A small slip clutch protects the worm drive of a powered door. This washer passes the spring's load to the friction lining.

- Above it lies a friction washer, 25 outside and 14.2 inside.
- Below it lies a disc spring, 25 × 12.2, that presses with 400 N on its outer rim; then an M12 × 1 nut.
- The hub's threaded tail runs through all of them. It has two flats, 10 mm across, and ends 6 mm below the friction washer.
- The fitted spring takes 1.3 mm of that length, the nut 3 mm.
- The clutch slips at 2 N m, half of it on this side, in either direction. Slipping must never turn the nut.
- Dry, indoors; 4,000 a year.

If the washer could turn on the hub, every slip would drag the spring and nut round and change the clutch's setting. So its hole copies the hub's tail: 12.2 mm round, cut off by two flats 10.2 mm apart. The washer turns with the hub, and all slip stays at the lining.

The flats carry 1 N m. Acting near their ends, about 6.6 mm apart, that is 1,000 / 6.6 = 150 N on each, which mild steel takes easily.

The outside is 25 mm, like the lining and the spring, so the spring's rim bears on solid metal over the lining's full width. Of the 6 mm of tail, spring and nut leave 1.7; I use 1.5 mm sheet.

A flat shape with a non-round hole suits the laser, with no punch to buy. Tumbling takes off the burr that would score the lining, and zinc keeps rust away.

The model, in CadQuery:

```python
"""Pressure washer. It turns with the hub's two flats, so that slipping can't undo the nut."""

import cadquery as cq

CLUTCH_D = 25
CLUTCH_THREAD = 12
CLUTCH_FLATS = 10
PRESSURE_T = 1.5
WASHER_PLAY = 0.2

bore = (
    cq.Workplane("XY")
    .circle((CLUTCH_THREAD + WASHER_PLAY) / 2)
    .extrude(PRESSURE_T)
    .intersect(
        cq.Workplane("XY")
        .rect(CLUTCH_FLATS + WASHER_PLAY, CLUTCH_D)
        .extrude(PRESSURE_T)
    )
)

result = cq.Workplane("XY").circle(CLUTCH_D / 2).extrude(PRESSURE_T).cut(bore)
```
